Design the link that ties a drone's boom to the spar of its foreplane. The boom's backbone is a 24 mm aluminium tube running fore and aft; the foreplane's spar is a 14 mm tube that crosses square to it, with its axis 25 mm higher. A 3 mm pin runs level through the boom tube at the crossing, parallel to the spar, and sets the link's place and roll. The boom's skin leaves 35 mm above the tube's axis. When the front rotors pull alone, the link passes 110 N up or down between the tubes. Both tubes are pushed in during assembly and bonded. We build 120 a year.

At 110 N the stresses are low: the eye's two walls bear 110 / (2 x 16 x 2.7) = 1.3 MPa. Nylon is ample, and powder printing gives both crossing bores in one piece without a tool.

- **Ring:** 34 mm long on the boom tube, with a 2.1 mm wall. The length gives bond area and keeps the eye from rocking fore and aft.
- **Eye:** 16 mm wide and 19.6 across. Its top is 34.8 mm above the tube's axis, just under the skin. Printing can add 0.3 mm, more than the 0.2 mm left there, so a top that comes out higher is filed down to 34.8 mm before assembly.
- **Neck:** it tapers from about 27 mm at the ring to the eye's width, so the load enters the ring over most of its length.
- **Bores:** 24.2 and 14.25 mm, with lead-ins at the mouths, so that the tubes slide in with their glue. Powder printing holds only about ±0.3 mm, more than this play, so any bore or pin hole that comes out tight is reamed to its size before assembly.
- **Pin hole:** 3.1 mm, through the ring's middle. The pin lines the eye up with the spar before the glue sets.

The part in build123d (millimetres):

```python
"""Canard bracket: a ring on the boom's tube, whose axis is X, and an eye for the foreplane's spar."""

from build123d import *

LEAD_IN = 0.5
FRONT_TUBE_Z = 235
CANARD_SPAR_Z = 260
CANARD_SPAR_D = 14
BOOM_TUBE_D = 24
CROSS_PIN = 3


def rod(d, a, b):
    a, b = Vector(a), Vector(b)
    return Solid.make_cylinder(d / 2, (b - a).length, Plane(a, z_dir=b - a))


def bore(d, a, b, lead_in=LEAD_IN):
    """The room of a bore from a to b, with a lead-in at each mouth."""
    a, b = Vector(a), Vector(b)
    r, long = d / 2, (b - a).length
    outline = Face(Wire.make_polygon([(x, 0, z) for x, z in ((0, 0), (r + lead_in, 0), (r, lead_in), (r, long - lead_in), (r + lead_in, long), (0, long))]))
    return Solid.revolve(outline, 360, Axis.Z).moved(Location(Plane(a, z_dir=b - a)))


def along_y(d, x, z, y0, y1):
    return rod(d, (x, y0, z), (x, y1, z))


def cross_hole(x, z):
    return along_y(CROSS_PIN + 0.1, x, z, -30, 30)


rise = CANARD_SPAR_Z - FRONT_TUBE_Z
with BuildPart() as bracket:
    Cylinder(BOOM_TUBE_D / 2 + 2.2, 34, rotation=(0, 90, 0))
    with BuildSketch(Plane.XZ):
        Polygon((-16, 5), (16, 5), (CANARD_SPAR_D / 2 + 2.9, rise), (-CANARD_SPAR_D / 2 - 2.9, rise), align=None)
        with Locations((0, rise)):
            Circle(CANARD_SPAR_D / 2 + 2.8)
    extrude(amount=8, both=True)
    add([bore(BOOM_TUBE_D + 0.2, (-17, 0, 0), (17, 0, 0)), bore(CANARD_SPAR_D + 0.25, (0, -8, rise), (0, 8, rise), 0.8), cross_hole(0, 0)], mode=Mode.SUBTRACT)

result = bracket.part
```
